When a press brake clamp is opened, this catch must keep a punch of up to 15 kg from falling, by standing up to 2.8 mm into a groove in the punch's tang that runs from 4 to 12 mm above the punch shoulder. It slides squarely to the tang's face in a channel 7 mm wide and 150 mm long, centred 8 mm above the shoulder, with its back 5 mm from that face at rest and 2.8 mm of travel behind it. The channel's mouth stands 0.3 mm clear of that face. Four M3 shoulder screws, 35 and 65 mm to each side of the middle, and a fifth in the middle hold and draw it from behind, and four springs of 4 mm diameter push it at 22 and 50 mm. A rising punch, or one slid in from either end, must push it back by itself; the workshop is oily, and 3,000 are needed a year.

The depth follows from the two positions: 5 mm behind the tang's face and 2.8 mm into the groove make 7.8 mm. Drawn back by its full travel, the strip is flush with that face.

Its width is 6.8 mm, which leaves 0.2 mm in the channel, so it slides without rocking much. It then stands from 4.6 to 11.4 mm above the shoulder, with 0.6 mm free in the groove above and below it.

The lower edge and both ends have 3.1 mm chamfers, so a punch from below or from the side wedges the strip back. The upper edge stays square, because that ledge carries the punch.

Bar of quenched and tempered 42CrMo4 is milled, and the ledge is induction hardened against the tangs that land on it. Both flanks are ground for sliding. The M3 threads go right through and leave 1.9 mm of wall on each side for the first 4.7 mm from the back, which is over 1.5 diameters of thread. Beyond that the lower chamfer thins the wall, and from 6.6 mm it opens the hole. Pockets 1 mm deep keep the springs in place.

The model, in CadQuery:

```python
"""Safety strip. Origin: the middle of its back; x runs down toward the punch's shoulder, y along the strip, z away from the tang."""

import cadquery as cq

M3 = 3
TANG = 13
SAFETY_X = -8
LENGTH = 150
SEAT = 7  # the tang's far face, from the clamp's middle plane
LAND = SEAT + TANG  # the tang's grooved face, from the same plane
LAND_RELIEF = 0.3
SPRING_SEAT = 1
STRIP_X, STRIP_W, STRIP_BACK, STRIP_STROKE = SAFETY_X, 6.8, 25, 2.8
STRIP_T, STRIP_LEAD = STRIP_BACK - LAND + STRIP_STROKE, STRIP_STROKE + LAND_RELIEF
GUIDES = [(STRIP_X, y) for y in (-65, -35, 35, 65)]
STRIP_SPRINGS = [(STRIP_X, y) for y in (-50, -22, 22, 50)]
STRIP_SPRING_HOLE = 4.5

strip = (
    cq.Workplane("XY")
    .rect(STRIP_W, LENGTH)
    .extrude(-STRIP_T)
    .faces("<Z")
    .edges("not <X")
    .chamfer(STRIP_LEAD)  # lead-ins from below and from the ends
    .faces(">Z")
    .workplane(origin=(0, 0, 0))
    .pushPoints([(0, 0)] + [(0, y) for _, y in GUIDES])
    .hole(M3)
    .faces(">Z")
    .workplane(origin=(0, 0, 0))
    .pushPoints([(0, y) for _, y in STRIP_SPRINGS])
    .hole(STRIP_SPRING_HOLE, SPRING_SEAT)
)

result = strip
```
